Three toothed wheels inside a robot track need support on their outboard side, from a piece that comes off to release them. That piece is yours.

x = 0 is the flat joint with the inner frame, positive outboard; y is rearward, z above the ground.

- Inner frame: pilots 7 across and 1.6 high at (y, z) = (−21.5, 27.5) and (4, 27). M3 nuts lie behind them, from x −2 to −4.4. The screws are M3 × 10, driven from outboard.
- Wheels: x 0.7 to 15.7, tip radius 19, at (38, 24.6), (12, 53.6) and (−48.5, 24.6). The last two have 608 bearings flush with the outboard face: 8 mm bore, inner ring 12.5 across. The first, which is driven, has a greased bore 8.5 across and 7.6 deep.
- Track: passes 14.8 from each axle; outer edge at x 25.7.

A jammed track loads a bearing with 24 N. Quantity: 20 a year, for dry rooms.

The piece is a cheek outside the wheels and a core between them that reaches the joint. Printed in PLA with the outboard face on the bed, the stubs and core grow straight up from the cheek.

The cheek is 2.4 thick, with 13.8 mm lobes that clear the track by 1 mm. The core stays 0.9 off the tooth tips. Two bearing stubs are 7.98 across with six flats, so the rings shave narrow lands to size. The driven wheel's stub is plain, because it runs in grease. Each has an 11 mm shoulder that leaves 0.3 of end play.

The 24 N acts 12.5 mm from the joint, a moment of 0.3 N m, which the two screws and the wide joint face take. A pocket open to the outside, printed over supports, lets the driver in. Its 4 mm floor and 0.8 mm bosses put the screw tips 0.8 past the nuts. Recesses 7.4 across fit over the pilots. Six small windows pierce each lobe.

The part in CadQuery (millimetres):

```python
"""Left outer frame."""

import math
import cadquery as cq

M3_CLEAR = 3.4
LEAD_IN = 0.4
PITCH = 9.65
CLEAT_H = 6
TEETH = 12
COG_W = 15
COG_TIP_R = 19
PITCH_R = PITCH / 2 / math.sin(math.pi / TEETH)
BEARING_ID = 8
DRIVE_Y, WHEELBASE, TOP_AHEAD, TOP_RISE = 38, 86.5, 26, 29
AXLE_Z = CLEAT_H + PITCH_R
DRIVE, TOP, FRONT = (DRIVE_Y, AXLE_Z), (DRIVE_Y - TOP_AHEAD, AXLE_Z + TOP_RISE), (DRIVE_Y - WHEELBASE, AXLE_Z)
AXLES = (DRIVE, TOP, FRONT)
LOBE_R, WEB, WAIST_R, FOOT_R, SLOPE_R = 13.8, 5, 15, 8, 12
CHEEK_T, SHOULDER_H, SHOULDER_D, END_PLAY = 2.4, 0.4, 11, 0.3
STUB_D, STUB_L, STUB_FLATS = BEARING_ID - 0.02, 6.6, 7.4
COG_ROOM_R, NECK_R, FRAME_WALL, POCKET_R = COG_TIP_R + 0.9, 6.5, 2.6, 22.2
FRAME_GAP = COG_W / 2 + END_PLAY + SHOULDER_H  # from the middle of the track to each cheek
WINDOW_R, WINDOW_SPAN, WINDOWS = (6.1, 10.4), 30, 6
POCKET_FLOOR, SCREW_BOSS_R, SCREW_BOSS_H = 4, 5, 0.8
FRAME_SCREWS = [(-21.5, 27.5), (4, 27)]
PILOT_D = 7
PILOT_PLAY = 0.4
PILOT_SEAT = 2

cheek = 2 * FRAME_GAP


def web_edge(start, end, blend_r):
    """Straight edge of the web between two lobes: lobe, line start, line end, lobe."""
    a, b = cq.Vector(*start), cq.Vector(*end)
    along = (b - a).normalized()
    out = cq.Vector(along.y, -along.x)
    reach = along * math.sqrt((LOBE_R + blend_r) ** 2 - (WEB + blend_r) ** 2)
    rise = out * (WEB + blend_r)
    share = LOBE_R / (LOBE_R + blend_r)
    return (
        a + (reach + rise) * share,
        a + reach + out * WEB,
        b - reach + out * WEB,
        b + (rise - reach) * share,
    )


def frame_outline():
    """Three lobes on a web, blended into each other."""
    drive, top = cq.Vector(*DRIVE), cq.Vector(*TOP)
    span = top - drive
    out = cq.Vector(span.y, -span.x).normalized()
    waist = drive + span * 0.5 + out * math.sqrt((LOBE_R + WAIST_R) ** 2 - (span.Length / 2) ** 2)
    share = LOBE_R / (LOBE_R + WAIST_R)
    foot = web_edge(FRONT, DRIVE, FOOT_R)
    slope = web_edge(TOP, FRONT, SLOPE_R)
    return (
        cq.Workplane("YZ")
        .moveTo(foot[1].x, foot[1].y)
        .lineTo(foot[2].x, foot[2].y)
        .tangentArcPoint(foot[3], relative=False)
        .tangentArcPoint(drive + (waist - drive) * share, relative=False)
        .tangentArcPoint(top + (waist - top) * share, relative=False)
        .tangentArcPoint(slope[0], relative=False)
        .tangentArcPoint(slope[1], relative=False)
        .lineTo(slope[2].x, slope[2].y)
        .tangentArcPoint(slope[3], relative=False)
        .tangentArcPoint(foot[0], relative=False)
        .tangentArcPoint(foot[1], relative=False)
        .close()
    )


def clear_axles(body, radius):
    for y, z in AXLES:
        body = body.cut(cq.Workplane("YZ", origin=(0, y, z)).circle(radius).extrude(2 * cheek))
    return body


def frame_core():
    """What the three cogs leave of the outline."""
    core = clear_axles(frame_outline().extrude(cheek), COG_ROOM_R)
    # no feather edge where two cog rooms meet
    neck = (0, (DRIVE[0] + TOP[0]) / 2, (DRIVE[1] + TOP[1]) / 2)
    return core.cut(cq.Workplane("YZ", origin=neck).circle(NECK_R).extrude(cheek))


def frame_pocket():
    pocket = (
        cq.Workplane("YZ")
        .polyline(AXLES)
        .close()
        .offset2D(WEB - FRAME_WALL)
        .extrude(cheek)
        .translate((POCKET_FLOOR, 0, 0))
    )
    return clear_axles(pocket, POCKET_R)


def stub(for_bearing=True):
    """Journal with a shoulder that touches a 608's inner ring only. Flats leave six narrow lands, which the ring shaves to size."""
    journal = (
        cq.Workplane("ZY")
        .circle(STUB_D / 2)
        .extrude(SHOULDER_H + STUB_L)
        .faces("<X")
        .edges()
        .chamfer(2 * LEAD_IN)
    )
    if for_bearing:
        hexagon = cq.Workplane("ZY").polygon(6, STUB_FLATS / math.cos(math.pi / 6))
        journal = journal.intersect(hexagon.extrude(SHOULDER_H + STUB_L))
    return journal.union(cq.Workplane("ZY").circle(SHOULDER_D / 2).extrude(SHOULDER_H))


frame = (
    frame_outline()
    .extrude(CHEEK_T)
    .faces(">X")
    .edges()
    .chamfer(LEAD_IN)
    .translate((cheek, 0, 0))
    .union(frame_core())
    .cut(frame_pocket())
)
frame = frame.union(
    cq.Workplane("YZ", origin=(POCKET_FLOOR, 0, 0))
    .pushPoints(FRAME_SCREWS)
    .circle(SCREW_BOSS_R)
    .extrude(SCREW_BOSS_H)
)

# seats for the inner frame's pilots
frame = (
    frame.copyWorkplane(cq.Workplane("ZY"))
    .pushPoints([(z, y) for y, z in FRAME_SCREWS])
    .cboreHole(M3_CLEAR, PILOT_D + PILOT_PLAY, PILOT_SEAT)
)


def on_window(radius, angle):
    return radius * math.cos(math.radians(angle)), radius * math.sin(math.radians(angle))


window = (
    cq.Workplane("YZ")
    .moveTo(WINDOW_R[0], 0)
    .lineTo(WINDOW_R[1], 0)
    .threePointArc(on_window(WINDOW_R[1], WINDOW_SPAN / 2), on_window(WINDOW_R[1], WINDOW_SPAN))
    .lineTo(*on_window(WINDOW_R[0], WINDOW_SPAN))
    .threePointArc(on_window(WINDOW_R[0], WINDOW_SPAN / 2), (WINDOW_R[0], 0))
    .close()
    .extrude(CHEEK_T)
)
for y, z in AXLES:
    for i in range(WINDOWS):
        frame = frame.cut(window.rotate((0, 0, 0), (1, 0, 0), i * 360 / WINDOWS).translate((cheek, y, z)))

journal, plain_journal = stub(), stub(False)
for y, z in (TOP, FRONT):
    frame = frame.union(journal.translate((cheek, y, z)))
frame = frame.union(plain_journal.translate((cheek, *DRIVE)))

result = frame
```
